A motor and its cover are mounted behind an actuator's drive block through this plate. Datum: the block's rear face, with the motor axis as centre.

- Block: spigot 21.96 in diameter and 2 long; M2.5 threads on 14 (across) × 25 (high), for M2.5 × 12 screws with 5 in the block.
- Motor: face at 15, pilot 21.96 × 2, four M2.5 screws from behind on a 23 square, reaching 5 in; holding torque 0.19 N m.
- A 16 mm coupling turns through the middle.
- Cover: tube 50 wide and 35 high, inside 47 × 32, centred 7.5 towards the cable side, front end at 9. It has screw channels in its corners.
- Cover screws: four M2.5 on 45 × 30 about the cover's centre, reaching 6.5 in.
- 3,000 a year.

Both shafts have to line up through this piece, so one 22 mm bore takes the block's spigot at the front and the motor's pilot at the rear. With a single bore there is no offset between two seats.

I mill it from a slice of 6061-T6 flat bar. The plate is 9 thick with the cover's outline. A boss rises another 6 to the motor's face and fits inside the cover with 0.15 clearance a side, so it locates the cover as well. Its corners are cut by 5.6 to clear the screw channels.

The block screws sit in 5 mm counterbores that leave 7 mm under the heads; the motor then covers most of each. These counterbores are only about 0.85 mm from the bore, the motor threads and the boss's edge, which is acceptable in solid aluminium under such small loads. All rear threads are blind and 7.2 deep.

The part in build123d (millimetres):

```python
"""Motor adapter."""

from build123d import *

LEAD_IN = 0.3  # chamfer on seats and spigots
M2_5 = 2.5
M2_5_CLEAR, M2_5_SINK = 2.7, 5
ADAPTER_SCREWS = (14, 25)  # pitches
ADAPTER_T = 9
CASE_W, CASE_H, CASE_R = 50, 35, 2.5
CASE_SHIFT = (CASE_H - CASE_W) / 2
ADAPTER_BOSS_L, ADAPTER_BOSS_PLAY, ADAPTER_BOSS_CUT = 6, 0.15, 5.6
ADAPTER_GRIP, ADAPTER_TAP_L, ADAPTER_DRILL_L = 7, 7.2, 7.9
COVER_WALL = 1.5
COVER_SCREWS = [(CASE_SHIFT + u * (CASE_W / 2 - CASE_R), v * (CASE_H / 2 - CASE_R)) for u in (1, -1) for v in (1, -1)]
PILOT_D = 22
MOTOR_PITCH = 23
DOWN = (Align.CENTER, Align.CENTER, Align.MAX)


def rims(piece, *places):
    """The round edges about the axis at the places (diameter, z)."""
    circles = piece.edges().filter_by(GeomType.CIRCLE)
    return [e for e in circles for d, z in places if abs(2 * e.radius - d) < 1e-3 and (e.arc_center - Vector(0, 0, z)).length < 1e-3]


def tapped_hole(d, pitch, thread, drilled):
    """A blind tapped hole down from each place: the thread at its major diameter, then the tap drill."""
    Cylinder(d / 2, thread, align=DOWN, mode=Mode.SUBTRACT)
    Cylinder((d - pitch) / 2, drilled, align=DOWN, mode=Mode.SUBTRACT)


def case_outline():
    """The outline that adapter and cover share."""
    with BuildSketch() as outline:
        with Locations((CASE_SHIFT, 0)):
            RectangleRounded(CASE_W, CASE_H, CASE_R)
    return outline.sketch


def adapter_boss():
    """The boss that carries the motor and locates the cover; its corners clear the cover's screw channels."""
    inset = 2 * (COVER_WALL + ADAPTER_BOSS_PLAY)
    with BuildSketch() as boss:
        with Locations((CASE_SHIFT, 0)):
            Rectangle(CASE_W - inset, CASE_H - inset)
        chamfer(boss.vertices(), ADAPTER_BOSS_CUT)
    return boss.sketch


top = ADAPTER_T + ADAPTER_BOSS_L
with BuildPart() as adapter:
    extrude(case_outline(), ADAPTER_T)
    extrude(adapter_boss(), top)
    chamfer(adapter.faces().sort_by(Axis.Z)[-1].edges(), LEAD_IN)
    Hole(PILOT_D / 2)  # takes the block's spigot and the motor's pilot
    chamfer(rims(adapter, (PILOT_D, 0), (PILOT_D, top)), LEAD_IN)
    with Locations((0, 0, top)):
        with GridLocations(*ADAPTER_SCREWS, 2, 2):
            CounterBoreHole(M2_5_CLEAR / 2, M2_5_SINK / 2, top - ADAPTER_GRIP)
        with GridLocations(MOTOR_PITCH, MOTOR_PITCH, 2, 2):
            tapped_hole(M2_5, 0.45, ADAPTER_TAP_L, ADAPTER_DRILL_L)
    with Locations((0, 0, ADAPTER_T)), Locations(COVER_SCREWS):
        tapped_hole(M2_5, 0.45, ADAPTER_TAP_L, ADAPTER_DRILL_L)

result = adapter.part
```
